A drill chuck has to be joined to the spindle of a bench drill, and to come off again without damage. Heights are in mm from the spindle's mouth.
- Above: a Morse 2 socket (DIN 228), 17.78 across at the mouth and narrowing by 0.04995 per mm. A slot 6.6 wide crosses it from 58 to 85; there a drift pushes the part out.
- Below: the chuck's B16 socket (DIN 238), 15.733 across at its mouth and 25.5 deep. This mouth stands 13 below the spindle's.
- It carries 1,000 N of thrust and 12 N m, at up to 2,490 rpm, and the chuck must run true.
- The user degreases and refits it now and then, among chips and dust.
- Needed: 5,000 a year.

Two standard tapers back to back do the whole job. Each side slopes by only 0.025, well below the friction of dry steel, so both joints hold themselves.

The Morse shank ends in a tang 6.3 mm thick that enters the spindle's slot. It stops at 75 mm, which leaves 10 mm of slot for the drift. The B16 nose is 24 mm long, 1.5 mm less than the chuck's socket, so the taper seats before the end touches.

Between them lies a neck 15 mm across and 4 mm long. It is thinner than both tapers, so the grinding wheel can run off each of them. At 12 N m it sees 16 × 12,000 / (π × 15³) = 18 MPa.

I turn it from C45, mill the tang, and quench it in water and temper it to 45 HRC, because a soft taper would be scored if it ever slipped. Both tapers are then ground in one holding, which keeps the chuck in line with the spindle. That holding is between centres, so each end has a centre hole of 60°, 3 mm across at its mouth and drilled before the quench; in the tang that leaves 1.65 mm of steel on each side. With flat ends each taper would have to be gripped in turn to grind the other, and the chuck would run out by the error between the two holdings.

CAD program (OpenSCAD, mm):

```openscad
// Arbor. Morse 2 shank with tang, B16 nose; z = 0 is the Morse gauge line.

$fn = 96;

eps = 0.01;
SEAT_PRESS = 0.01;
EDGE = 0.5;
CENTRE_D = 3;  // 60 degree centre holes, between which both tapers are ground

// Morse 2, DIN 228
MT2_D = 17.78;
MT2_TAPER = 0.04995;
MT2_L = 59;
MT2_TANG_END = 75;
MT2_TANG_T = 6.3;
MT2_OUT = 5;
MT2_TANG_D = 13.5;
MT2_TANG_R = 3.048;
ARBOR_NECK_D = 15;

// DIN 238
B16_D = 15.733;
B16_TAPER = 0.04995;
B16_L = 24;
B16_OUT = 4;

CHUCK_Z = -13;

function morse(z) = (MT2_D - MT2_TAPER * z) / 2;
function b16(depth) = (B16_D - B16_TAPER * depth) / 2;

end = CHUCK_Z - B16_L;
root = CHUCK_Z + B16_OUT;
neck = ARBOR_NECK_D / 2;
tang = MT2_TANG_D / 2;
centre_depth = CENTRE_D / 2 / tan(30);

// Nose, neck and Morse taper, as (radius, z)
module shank() {
    rotate_extrude()
        polygon([
            [0, end + centre_depth],  // centre hole
            [CENTRE_D / 2, end],
            [b16(B16_L) - EDGE, end],
            [b16(B16_L - EDGE), end + EDGE],
            [b16(-B16_OUT), root],
            [neck, root],
            [neck, -MT2_OUT],
            [morse(-MT2_OUT) + SEAT_PRESS / 2, -MT2_OUT],
            [morse(MT2_L) + SEAT_PRESS / 2, MT2_L],
            [0, MT2_L]
        ]);
}

// Tang seen along y: flat flanks that flare into the shoulder
module tang_profile() {
    flank = MT2_TANG_T / 2;
    side = [
        [flank, MT2_TANG_END + eps],
        for (a = [0 : 3.75 : 90])
            [flank + MT2_TANG_R * (1 - cos(a)), MT2_L + MT2_TANG_R * (1 - sin(a))],
        [flank + MT2_TANG_R, MT2_L - 2 * EDGE]
    ];
    polygon(concat(side, [for (i = [len(side) - 1 : -1 : 0]) [-side[i][0], side[i][1]]]));
}

// The tang's foot is sunk into the shank
module flat_tang() {
    intersection() {
        rotate_extrude()
            polygon([
                [0, MT2_L - EDGE],
                [tang, MT2_L - EDGE],
                [tang, MT2_TANG_END - 3 * EDGE],
                [tang - 3 * EDGE, MT2_TANG_END],
                [CENTRE_D / 2, MT2_TANG_END],
                [0, MT2_TANG_END - centre_depth]  // centre hole
            ]);
        rotate([90, 0, 0])
            linear_extrude(MT2_D, center = true)
                tang_profile();
    }
}

union() {
    shank();
    flat_tang();
}
```
